Each arm of a service robot has a round opening on its outside, through which a technician reaches the shoulder bolts. A cap closes it.

Datum: the outer end of a 10 mm nylon spacer on the opening's axis; outward is positive.

- The opening is 50 mm across, in a curved cover whose outer surface lies between 4 and 7 mm.
- An M4 socket screw (head 7 mm across, 4 mm high) passes through the cap and the spacer into the shoulder.
- The cap must bear on the spacer, not on the cover.
- The screw's head must sit below the surface, and nothing may catch a sleeve.
- Guests and staff brush against it; it is wiped daily.
- Two per robot, 400 a year.

A small visible piece with a boss and a sunk screw seat is natural for injection moulding, and at 400 a year its mould can stay simple. ABS suits the wiping and the knocks.

The cap is a dome 49 mm across, 0.5 mm clear of the opening all round at its rim, and 11 mm high with a 22 mm flat top. Its rim starts at the datum, below the cover's surface, so the edge is hidden and only the rounded shoulder and the flat top stand out. The dome draws in as it rises, so the gap at the cover's surface is wider: 1.4 mm where the cover lies lowest and 3 mm where it lies highest.

The middle is a well 8.6 mm wide with a 3 mm floor. The floor rests on the spacer and takes the screw's clamping force. The 4 mm head then ends 4 mm below the top. A 12 mm boss forms the well's wall, and the dome is 2.2 mm thick. The well and boss have 1° of draft, and the hole is 4.5 mm. The well's mouth lies in the flat top, where sleeves and hands brush past and a sharp edge would catch them, so it has a 0.5 mm radius.

The part in FreeCAD (millimetres):

```python
"""Shoulder cap."""

import math
import FreeCAD as App
import Part
from FreeCAD import Vector

CLEAR = {3: 3.4, 4: 4.5, 5: 5.5, 6: 6.6, 8: 9}  # ISO 273, medium
MOULD_WALL, MOULD_ROUND, WELL_CORNER = 2.2, 0.6, 0.4
BOSS_D = 12
BOSS_WELL = 8.6
BOSS_FLOOR = 3
WELL_MOUTH = 0.5  # radius where the well opens in the flat top, so that no sleeve catches
CAP_D = 49
CAP_RISE = 11
CAP_FLAT = 22


def tan(degrees):
    return math.tan(math.radians(degrees))


def smallest_circle(shape, z):
    """The circular edge of least radius at height z."""
    circles = [e for e in shape.Edges
               if isinstance(e.Curve, Part.Circle) and abs(e.CenterOfMass.z - z) < 1e-4]
    return min(circles, key=lambda e: e.Curve.Radius)


def dome(d, rise, flat, inset=0):
    """A cap that stands on z = 0: a short drafted rim, a round shoulder and a flat top."""
    rim, top = d / 2 - inset, rise - inset
    shoulder = Part.BezierCurve()
    shoulder.setPoles([
        Vector(rim, 0, 0),
        Vector(rim - 0.08 * top, 0, 0.8 * top),
        Vector((rim + flat / 2) / 2, 0, top),
        Vector(flat / 2, 0, top),
    ])
    outline = Part.Wire([
        Part.LineSegment(Vector(0, 0, 0), Vector(rim, 0, 0)).toShape(),
        shoulder.toShape(),
        Part.LineSegment(Vector(flat / 2, 0, top), Vector(0, 0, top)).toShape(),
        Part.LineSegment(Vector(0, 0, top), Vector(0, 0, 0)).toShape(),
    ])
    return Part.Face(outline).revolve(Vector(0, 0, 0), Vector(0, 0, 1), 360)


def screw_well(d, floor, radius=0):
    """A drafted well for a screw's head, or the boss round it, from its floor up."""
    well = Part.makeCone(d / 2, d / 2 + 30 * tan(1), 30, Vector(0, 0, floor))
    if radius:
        well = well.makeFillet(radius, [smallest_circle(well, floor)])
    return well


def shoulder_cap_block():
    cap = dome(CAP_D, CAP_RISE, CAP_FLAT)
    cap = cap.cut(screw_well(BOSS_WELL, BOSS_FLOOR, WELL_CORNER))
    return cap.makeFillet(WELL_MOUTH, [smallest_circle(cap, CAP_RISE)])


room = dome(CAP_D, CAP_RISE, CAP_FLAT, MOULD_WALL)
room = room.cut(screw_well(BOSS_D, 0))
room = room.makeFillet(MOULD_ROUND, [smallest_circle(room, CAP_RISE - MOULD_WALL)])

cap = shoulder_cap_block().cut(room)
cap = cap.cut(Part.makeCylinder(CLEAR[4] / 2, CAP_RISE + 2, Vector(0, 0, -1)))

result = cap
Part.show(result)
```
